Bottom of a drone's plug-in lithium pack: it closes the case, carries the cells and holds the pack in the craft. Datum: its underside at the body's centre, y aft, z up, mm.

- Case opening, 1.2 deep, under a 0.4 ledge for ultrasonic welding: |x| 18.4, y −52 to 61; end tongues |x| 15.1, y −55.2 to 64.2.
- Craft's catches: ledges ending at |x| 12.85, underside z −3; they slide inward to release. Deck openings: |x| 11.9 to 14.6, |y| 4.3. To latch, the pack is pushed 0.3 down onto the deck, so nothing below z −4.2.
- Springs push up with 5 N at (0, ±50). The craft, 285 g, may be lifted by its pack.
- Circuit board on top: 28.6 x 53.2 x 0.8, centred y 37.1; 2 mm holes at (12, 20.5), (−11.5, 60.5). Its socket, 22 x 4.6 at y 14.6, passes downward.
- Cells: 34 x 98, centred y −2.1, underside of their insulating sheet z 3.7.
- Flame-resistant; 20,000 a year.

Since the craft's catches do the moving, the hooks on this floor can be short and stiff. Each is 8 mm wide and 1.4 mm thick, with a 0.95 mm barb that passes 0.8 mm under the ledge. Springs and weight pull (10 + 2.8) / 2 = 6.4 N on each. At a 1.25 mm offset that bends the shank by only about 3 MPa. A slope under each barb pushes the catch aside as the pack goes in.

I mould it in PC-ABS V0, for flame resistance and for a sound weld to a case of the same kind. Round the plate's upper edge runs a ridge for this weld to melt against the case's ledge, 0.3 mm high, 0.35 mm wide at its foot and 0.05 mm at its crest. A flat edge would touch the ledge over seven times the crest's width, and so melt late and unevenly. A window above each barb lets the core form its upper face, so no slide is needed.

The plate is 1.2 mm thick. Ribs 2.5 mm high carry the cells clear of the circuit board, and two of them cross the plate beside the hooks to spread their pull. Two 1.9 mm pegs place the board, and a slot passes its socket.

CAD program (build123d, mm):

```python
"""Battery floor. Its underside, the brief's z = 0, lies at z = 25 here."""

import math
from build123d import *

WALL = 1.2
DRAFT = 1
RIB_DRAFT = 0.6
GAP = 0.2
PEG_D = 1.9
SPINE_R = 19.6
RIM_Z = 9.5
DECK_Z = 24.7
BAY_Y, TONGUE_Y, TONGUE_X = (-53.2, 62.2), (-56.4, 65.4), 16.3
PACK_PUSH = 0.3  # it is pushed this far past its place, so that the catches fall in
PACK_Z, PACK_WALL, PACK_GAP = DECK_Z + PACK_PUSH, 1.3, 0.25
PACK_FLOOR_Z, REBATE = PACK_Z + WALL, 0.4
WELD_RIDGE = (0.35, 0.05, 0.3)  # width at foot and crest, and height
FLOOR_RIB_X, FLOOR_RIB_END, FLOOR_RIB_YS, FLOOR_RIB_H = 15.3, 50.6, (5.6, -5.6, -20, -35, -50), 2.5
HOOK_X, HOOK_W, HOOK_Z, HOOK_BARB = (13, 14.4), 8, (20.9, 22), 0.95
PLUG = (22, 4.6)
PLUG_Y = 14.6
PACK_PEGS = [(12, 20.5), (-11.5, 60.5)]
SIDES = (1, -1)
ON_FLOOR = (Align.CENTER, Align.CENTER, Align.MIN)


def lean(height, draft=DRAFT):
    return height * math.tan(math.radians(draft))


def across(width, middle=0):
    return middle - width / 2, middle + width / 2


def slab(xs, ys, zs, draft=0, mode=Mode.ADD):
    """A block of that size at the first z, which narrows toward the second by its draft."""
    sections = []
    for z, inset in zip(zs, (0, lean(abs(zs[1] - zs[0]), draft))):
        with BuildSketch(Plane.XY.offset(z), mode=Mode.PRIVATE) as section:
            with Locations((sum(xs) / 2, sum(ys) / 2)):
                Rectangle(abs(xs[1] - xs[0]) - 2 * inset, abs(ys[1] - ys[0]) - 2 * inset)
        sections.append(section.sketch.face())
    loft(sections, ruled=True, mode=mode)


def boss(places, diameter, zs, draft=0, mode=Mode.ADD):
    """Round bosses or holes of that diameter at the first z, which narrow toward the second by their draft."""
    height = abs(zs[1] - zs[0])
    radii = [diameter / 2, diameter / 2 - lean(height, draft)][:: 1 if zs[1] > zs[0] else -1]
    with Locations(*[(x, y, min(zs)) for x, y in places]):
        if draft:
            Cone(*radii, height, align=ON_FLOOR, mode=mode)
        else:
            Cylinder(diameter / 2, height, align=ON_FLOOR, mode=mode)


def side_x(z):
    """Half the width of the craft's body at that height."""
    return SPINE_R - lean(z - RIM_Z)


def pack_ends():
    return (TONGUE_Y[0] + PACK_GAP, TONGUE_Y[1] - PACK_GAP), (BAY_Y[0] + PACK_GAP, BAY_Y[1] - PACK_GAP)


def pack_floor_plan(inset):
    tongue, cheeks = pack_ends()
    with BuildSketch(Plane.XY.offset(PACK_Z), mode=Mode.PRIVATE) as plan:
        for ys, half in ((tongue, TONGUE_X - PACK_GAP), (cheeks, side_x(PACK_Z))):
            with Locations((0, sum(ys) / 2)):
                Rectangle(2 * (half - inset), ys[1] - ys[0] - 2 * inset)
    return Pos(Z=PACK_Z) * plan.sketch_local


def cut_hook_windows(mode=Mode.SUBTRACT):
    for side in SIDES:
        slab((side * (HOOK_X[0] - HOOK_BARB - 0.3), side * HOOK_X[0]), across(HOOK_W + 0.4), (HOOK_Z[1], PACK_FLOOR_Z + 1), -RIB_DRAFT, mode)


(inner, outer), (tip, shoulder) = HOOK_X, HOOK_Z
with BuildPart() as hook:  # with a lead-in under its barb
    with BuildSketch(Plane.XZ):
        Polygon((inner - HOOK_BARB, PACK_Z), (inner - HOOK_BARB, shoulder - 0.15), (inner - 0.15, tip), (outer - 0.3, tip), (outer - 0.1, tip + 0.6), (outer, PACK_Z), align=None)
    extrude(amount=HOOK_W, both=True)
    slab((0, SPINE_R), across(HOOK_W), (PACK_Z, tip), RIB_DRAFT, Mode.INTERSECT)
with BuildPart() as ridge:  # runs round the plate's upper edge, and melts against the case's ledge
    foot, crest, height = WELD_RIDGE
    edge, slope = PACK_WALL - REBATE + 0.05, math.degrees(math.atan2((foot - crest) / 2, height))
    for inset, draft, mode in ((edge, slope, Mode.ADD), (edge + foot, -slope, Mode.SUBTRACT)):
        for ys, half in zip(pack_ends(), (TONGUE_X - PACK_GAP, side_x(PACK_Z))):
            slab(across(2 * (half - inset)), (ys[0] + inset, ys[1] - inset), (PACK_FLOOR_Z, PACK_FLOOR_Z + height), draft, mode)
with BuildPart() as floor:
    extrude(pack_floor_plan(PACK_WALL - REBATE + 0.05), amount=WALL)
    add(ridge.part)
    with PolarLocations(0, 2):
        add(hook.part)
    cut_hook_windows()
    slab(across(PLUG[0] + 2 * GAP), across(PLUG[1] + 2 * GAP, PLUG_Y), (PACK_Z, PACK_FLOOR_Z), mode=Mode.SUBTRACT)
    rib_heights = (PACK_FLOOR_Z + FLOOR_RIB_H, PACK_FLOOR_Z - 0.3)
    for side in SIDES:  # ribs that carry the cells clear of the board and spread the hooks' pull
        slab(across(1, side * FLOOR_RIB_X), across(2 * FLOOR_RIB_END), rib_heights, -RIB_DRAFT)
    for y in FLOOR_RIB_YS:
        slab(across(2 * FLOOR_RIB_X), across(1, y), rib_heights, -RIB_DRAFT)
    boss(PACK_PEGS, PEG_D, (PACK_FLOOR_Z, PACK_FLOOR_Z + 1.5), 2)

result = floor.part
```
